The spray tank of a drone hangs between four sloping legs, by one bracket on each. Measure from the leg's axis.

- The leg is a carbon tube 16 mm outside, without holes at this place.
- The tank's flat side is parallel to the leg, 11 mm inboard of its axis.
- An M5 thread in that side lies 19 mm from the leg's axis, toward the aircraft's middle. On the front legs that is rearward, on the rear legs forward.
- The tank's height is set at assembly, so the bracket must slide on the leg before it is fixed.
- A full tank and battery at 2.5 g put up to 140 N downward on a rear bracket.
- Spray liquid runs over it.

1,200 are needed each year; one design for all four places is preferred.

The bracket must slide, then grip a thin carbon tube without drilling it. A slit ring does that: bore 16.05 mm, 21 mm outside, 18 mm high, closed by one M3 screw. With about 1.6 kN in the screw and a friction of 0.15, it holds roughly 2 × 0.15 × 1.6 = 0.5 kN, against 140 N.

A flat wing, 5 mm thick, lies on the tank's side 11 mm from the leg's axis. Its 6 mm hole gives the M5 screw some freedom. Bending in the wing is only about 140 × 8.5 / 270 = 4 MPa, so grip and screw seat set the height, not strength.

Ring and wing are centred on the same height. Turned over, the piece therefore fits the opposite leg, and one design serves all four.

The outline is constant along the leg, so it can be profiled and bored from one side in 6061-T6, then slit and tapped.

Wet with spray, bare aluminium corrodes where it touches carbon. The piece is therefore anodised after machining, and its ring is tightened on the leg in wet sealant, which parts the two.

CAD program (OpenSCAD, mm):

```openscad
// Tank bracket. A slit ring on the leg, with a wing that lies against the tank.

$fn = 96;
eps = 0.01;

M3_CLEAR = 3.4;
M3_SEAT = 6.5;
CLAMP_PLAY = 0.05;
SLIT = 1.5;
SMALL_BLEND = 3.2;
LEG_D = 16;
LEG_SLEEVE = 21;
LEG_LUG = 17;
LEG_LUG_W = 12;
LEG_PINCH = 13;
BRACKET_H = 18;
BRACKET_PAD = 11;
BRACKET_PAD_R = 4;
BRACKET_WING = 26;
BRACKET_T = 5;
BRACKET_HOLE = 19;
BRACKET_HOLE_D = 6;

// The way of an M3 pinch screw, from its seat: spot face, clearance to the slit, thread beyond.
module pinch_hole(lug) {
    translate([0, 0, eps])
        cylinder(d = M3_SEAT, h = 2 * lug);
    translate([0, 0, -lug / 2])
        cylinder(d = M3_CLEAR, h = lug / 2 + 2 * eps);
    translate([0, 0, -2 * lug])
        cylinder(d = 3, h = 2 * lug);
}

// The square pad beside the ring, its outer corner rounded.
module pad() {
    hull() {
        translate([-BRACKET_PAD + BRACKET_PAD_R, -LEG_SLEEVE / 2 + BRACKET_PAD_R])
            circle(r = BRACKET_PAD_R);
        polygon([[-BRACKET_PAD, 0], [0, -LEG_SLEEVE / 2], [0, 0]]);
    }
}

module outline() {
    difference() {
        // Blends where the lug and the wing leave the ring.
        offset(r = -SMALL_BLEND) offset(delta = SMALL_BLEND) {
            circle(d = LEG_SLEEVE);
            translate([0, -LEG_LUG_W / 2])
                square([LEG_LUG, LEG_LUG_W]);
            translate([-BRACKET_PAD, 0])
                square([BRACKET_T, BRACKET_WING]);
            pad();
        }
        circle(d = LEG_D + CLAMP_PLAY);
        translate([0, -SLIT / 2])
            square([LEG_LUG + eps, SLIT]);
    }
}

difference() {
    linear_extrude(height = BRACKET_H, center = true)
        outline();
    translate([LEG_PINCH, -LEG_LUG_W / 2, 0])
        rotate([90, 0, 0])
            pinch_hole(LEG_LUG_W);
    translate([-BRACKET_PAD - eps, BRACKET_HOLE, 0])
        rotate([0, 90, 0])
            cylinder(d = BRACKET_HOLE_D, h = BRACKET_T + 2 * eps);
}
```
